Rod for a hydraulic cylinder that lifts a painting arm's forearm.

- Datum: the piston's front face. The piston has a blind M10 thread, 23 mm deep.
- Outer end: a female M10 rod end, screwed on over 17 mm of thread, with a 5 mm locknut. Its eye is 269 mm from the datum and its mouth 43 mm from the eye.
- In between, the rod slides in a cast iron guide of 12 mm bore, with two O-rings and a wiper.
- Load: up to 4.9 kN push and 3.8 kN pull.
- The cylinder's two eyes are up to 536 mm apart.
- Millions of strokes, with paint mist on the bare rod. Five a year.

Buckling comes first. Taken as a bare 12 mm rod over the full 536 mm between the eyes, it would hold π² × 210,000 × 991 / 536² = 7.1 kN. The load is 4.9, and the barrel stiffens much of that length.

The rod is ground to 11.92, so it runs in the 12 mm guide with 0.08 of play. Hard chrome resists the seals and dried paint, and 42CrMo4 gives it a strong core.

Between its shoulders it measures 217. The inner M10 end is 20 long, so it seats on its shoulder before it meets the bottom of the piston's thread. The outer end is 26: a 3 mm relief, 1 to spare, the locknut and 17 in the rod end. The reliefs are 7.6 across, and the outer one sees 108 MPa under the push. Bright bar needs only its ends and reliefs turned, then threading, grinding and chroming.

The model, in FreeCAD:

```python
"""Elbow piston rod."""

import FreeCAD as App
import Part
from FreeCAD import Vector

SMALL_EYE = dict(bore=10, reach=43)            # rod ends ISO 12240-4 K
SMALL = dict(rod=12, cap=20, eye=SMALL_EYE, shut=393)
SPIGOT = 28
PISTON_L = 24
RELIEF = 3
PISTON_THREAD = 23
STUD_L, EYE_GRIP = 26, 17                      # a rod's threaded end, and how much of it is in the rod end
COARSE = {3: 0.5, 4: 0.7, 5: 0.8, 6: 1, 8: 1.25, 10: 1.5, 12: 1.75}


def half_section(*corners):
    """A turned piece's section as (diameter, z); a third number chamfers that corner."""
    points = [Vector(c[0] / 2, 0, c[1]) for c in corners]
    outline = []
    for i, (d, z, *size) in enumerate(corners):
        p = points[i]
        if size:
            for q in (points[i - 1], points[(i + 1) % len(points)]):
                outline.append(p + (q - p).normalize() * size[0])
        else:
            outline.append(p)
    return Part.Face(Part.makePolygon(outline + outline[:1]))


def eye_room(eye):
    """From a female rod end's middle, past its locknut, to the shoulder of its stud."""
    return eye["reach"] - EYE_GRIP + STUD_L


def stud(d, z, length, way=1):
    """The corners of a threaded end that stands on a shoulder at z, with its relief."""
    root = d - 1.6 * COARSE[d]
    return (root, z), (root, z + way * RELIEF), (d, z + way * RELIEF), (d, z + way * length, 1), (0, z + way * length)


def rod_length(ram):
    """Shoulder to shoulder."""
    return ram["shut"] - 2 * eye_room(ram["eye"]) - (ram["cap"] + SPIGOT + PISTON_L)


ram = SMALL
bore = ram["eye"]["bore"]

d, length = ram["rod"] - 0.08, rod_length(ram)
section = half_section(*stud(bore, 0, PISTON_THREAD - 3, -1)[::-1], (d, 0), (d, length, 0.5), *stud(bore, length, STUD_L))
rod = section.revolve(Vector(0, 0, 0), Vector(0, 0, 1), 360)

result = rod
Part.show(result)
```
